Inside a drone's hollow sheet arm, near the root, a rib must hold the section's shape. Measured from the hose duct's axis, the inside runs from +98 mm at the roof to −384 mm at the keel. It is about 525 mm wide at the roof, 645 mm at +32 mm and 95 mm at the keel, with flanks that bulge outward. The arm is already welded shut, so the rib enters from its wider root end.

A 75 mm duct passes through and is glued in. A fitting on the root side is screwed on by two M6 screws, 14 mm to each side of the middle at −350 mm, and loads the rib with 3.6 kN in its own plane. No spanner reaches behind. Mass matters; 240 a year.

Rivets would put a row of holes through the arm's skin, so the rib is glued, and glue wants area. I flange 1.5 mm 5052 sheet over a form block. The flange is 20 mm deep and runs about 1.8 m round the section, less six notches, so 3.6 kN puts only 0.14 MPa on the glue. It points to the root and follows the skin with a 0.15 mm gap. Its upper part tapers by 0.9 mm toward the web, so the rib slides in and wedges in place; there the glue has to fill up to 1 mm.

An unbroken flange can't be formed: round the six tight corners its edge would have to shrink by a fifth to two fifths, and it would buckle. So the blank is notched down to the bend at each corner, where the edge of the low lip that stays shrinks by less than a tenth. In the formed flange the gaps are about 25 mm long at the upper four corners and 35 mm at the keel's two. That leaves 1.63 m of flange. Less the 4.5 mm of the bend, 15.5 mm of its depth lies along the skin, so the glue bears 3,600 / (1,630 × 15.5) = 0.14 MPa.

Two 8.7 mm holes take self-clinching M6 nuts, which need no spanner. Their bearing stress is 3,600 / (2 × 8.7 × 1.5) = 138 MPa, under the sheet's yield of about 190 MPa, so the web can't be much thinner.

Elsewhere it can be opened. One window of 210 mm and two of 160 mm save mass and leave at least 27 mm of web round the duct's 75.3 mm hole. The rib is anodised as a ground for the glue.

CAD program (FreeCAD, mm):

```python
"""Root rib."""

import math
import FreeCAD as App
import Part
from FreeCAD import Vector

CLINCH = {5: 6.4, 6: 8.7}  # the hole for a self-clinching nut


def grid(xs, ys, z=0):
    return [Vector(x, y, z) for x in xs for y in ys]


def pair(size):
    return (-size, size)


def holes(places, d, depth):
    """Holes down from each place."""
    return [Part.makeCylinder(d / 2, depth, place - Vector(0, 0, depth)) for place in places]


def between(rows, x):
    """The row at x, on smooth curves that pass through the given rows and never overshoot them."""
    rates = [[(v - u) / (b[0] - a[0]) for u, v in zip(a, b)] for a, b in zip(rows, rows[1:])]
    slopes = [rates[0], *([2 * p * q / (p + q) if p * q > 0 else 0 for p, q in zip(a, b)] for a, b in zip(rates, rates[1:])), rates[-1]]
    k = max(0, min(sum(row[0] <= x for row in rows) - 1, len(rows) - 2))
    h = rows[k + 1][0] - rows[k][0]
    t = (x - rows[k][0]) / h
    return [(1 + 2 * t) * (1 - t) ** 2 * a + t * (1 - t) ** 2 * h * p + t * t * (3 - 2 * t) * b + t * t * (t - 1) * h * q
            for a, b, p, q in zip(rows[k], rows[k + 1], slopes[k], slopes[k + 1])]


def curves(net):
    """A chain of parabolas: every second point of the net lies on it."""
    edges = []
    for k in range(0, len(net) - 1, 2):
        parabola = Part.BezierCurve()
        parabola.setPoles(net[k:k + 3])
        edges.append(parabola.toShape())
    return edges


SKIN = 1.5
ARM_ROWS = [  # x, crown z, top of the shoulder (y, z), foot of the shoulder (y, z), bulge of the flank, keel (y, z), blend of the shoulder's edges
    (480, 1290, 453, 1280, 515, 1222, 40, 48, 632, 12),
    (660, 1290, 322, 1280, 384, 1222, 40, 48, 749, 12),
    (720, 1290, 278, 1280, 340, 1222, 38, 48, 788, 12),
    (760, 1290, 254, 1280, 315, 1222, 35, 48, 814, 12),
    (900, 1293, 186, 1283, 240, 1229, 24, 54, 892, 14),
    (1100, 1297, 126, 1289, 168, 1245, 12, 64, 981, 15),
    (1300, 1303, 92, 1297, 124, 1265, 5, 74, 1044, 15),
    (1500, 1310, 77, 1306, 101, 1283, 2, 83, 1084, 13),
    (1700, 1316, 71, 1313, 91, 1295, 0, 88, 1105, 11),
    (1800, 1319, 70, 1316, 89, 1298, 0, 89, 1112, 11),
    (2060, 1319, 70, 1316, 89, 1298, 0, 89, 1112, 11)]
KEEL_BLEND = 18
RIB_T, RIB_R, RIB_FLANGE, GLUE_GAP = 1.5, 3, 20, 0.15
RIB_X, RIB_CLIMB = (745, 1120, 1500), 0.045  # the ribs slide in from the root, climbing with the roof, until they wedge
RIB_WINDOWS = [[(0, -170, 210), (150, -10, 160)], [(0, -112, 104), (74, 52, 44), (0, 72, 36)], [(36, -68, 40), (0, 78, 50)]]  # y, height and diameter
RIB_NOTCHES = (28, 28, 38)  # diameters about the shoulder's top, its foot and the keel's corner, where an unbroken flange would buckle
HOSE_Z = 1190
DUCT_D = 75


def arm_net(x):
    """The control points of half a section, from the seam in the roof round to the seam in the keel."""
    _, crown, top_y, top_z, foot_y, foot_z, bulge, keel_y, keel_z, blend = between(ARM_ROWS, x)
    ridge, roof, top, foot, keel, seam = (Vector(x, y, z) for y, z in ((0, crown), (top_y / 2, crown), (top_y, top_z), (foot_y, foot_z), (keel_y, keel_z), (0, keel_z)))
    flank = (foot + keel) / 2 + (foot - keel).normalize().cross(Vector(1, 0, 0)) * (2 * bulge)

    def corner(before, point, after, size):
        return [point + (before - point).normalize() * size, point, point + (after - point).normalize() * size]

    return [ridge, roof, *corner(roof, top, foot, blend), (top + foot) / 2, *corner(top, foot, flank, blend), flank,
            *corner(flank, keel, seam, KEEL_BLEND), (keel + seam) / 2, seam]


def arm_points(x, depth=0, sag=0):
    """The net of half a section, so deep under the outer face, measured square to the skin; roof and shoulder may sag."""
    net, ahead = arm_net(x), arm_net(x + 1)
    normals = [(b - a).normalize().cross(Vector(1, 0, 0)) for a, b in zip(net, net[1:])]
    points = []
    for point, onward, before, after in zip(net, ahead, [normals[0], *normals], [*normals, normals[-1]]):
        inward = (before + after).normalize()
        points.append(point + inward * (depth * math.hypot(1, (onward - point).dot(inward)) / inward.dot(before)))
    return [point - Vector(0, 0, sag * (k < 8)) for k, point in enumerate(points)]


def rib_outline(x, gap, sag=0, z=0):
    """The inside of the arm at x, drawn flat at z: y across, and height above the hoses' way."""
    half = [Vector(p.y, p.z - HOSE_Z, z) for p in arm_points(x, SKIN + gap, sag)]
    side, seam = half[:-2], half[-1]  # the keel is one straight edge from side to side
    return Part.Wire(curves(side + [seam] + [Vector(-p.x, p.y, p.z) for p in reversed(side)]))


def rib_body(k, depth):
    """What lies so deep inside a rib's outer face; the web's inner face is z = 0, and the flange points to the arm's root."""
    web, rim = RIB_T - depth, RIB_T - RIB_FLANGE
    sections = [rib_outline(RIB_X[k] + z, GLUE_GAP + depth, RIB_CLIMB * (z - rim), z) for z in (rim, web)]
    body = Part.makeLoft(sections, True, True)
    top = max(body.Faces, key=lambda f: f.CenterOfMass.z)
    return body.makeFillet(RIB_R + RIB_T - depth, top.Edges)


def rib_notches(k):
    """What is cut from the flange along the arm's corners, from the rim to the bend."""
    rim, bend = (arm_net(RIB_X[k] + z)[3:12:4] for z in (-RIB_FLANGE, -RIB_R))
    return [Part.makeLoft([Part.Wire(Part.makeCircle(d / 2, Vector(hand * p.y, p.z - HOSE_Z, p.x - RIB_X[k]))) for p in ends], True)
            for d, *ends in zip(RIB_NOTCHES, rim, bend) for hand in pair(1)]


def rib(k, nuts=()):
    outer, inner = rib_body(k, 0), rib_body(k, RIB_T)
    pressing = outer.cut(inner)
    pressing = pressing.cut(rib_notches(k))
    openings = []
    for y, z, d in [(0, 0, DUCT_D + 2 * GLUE_GAP), *RIB_WINDOWS[k]]:
        openings += holes(grid({-y, y}, (z,), RIB_T), d, RIB_T)
    openings += holes(nuts, CLINCH[6], RIB_T)
    for opening in openings:
        pressing = pressing.cut(opening)
    return pressing


RIB_NUTS = grid(pair(14), (840 - HOSE_Z,), RIB_T)  # for the two M6 screws of the fitting on the root side

result = rib(0, RIB_NUTS)
Part.show(result)
```
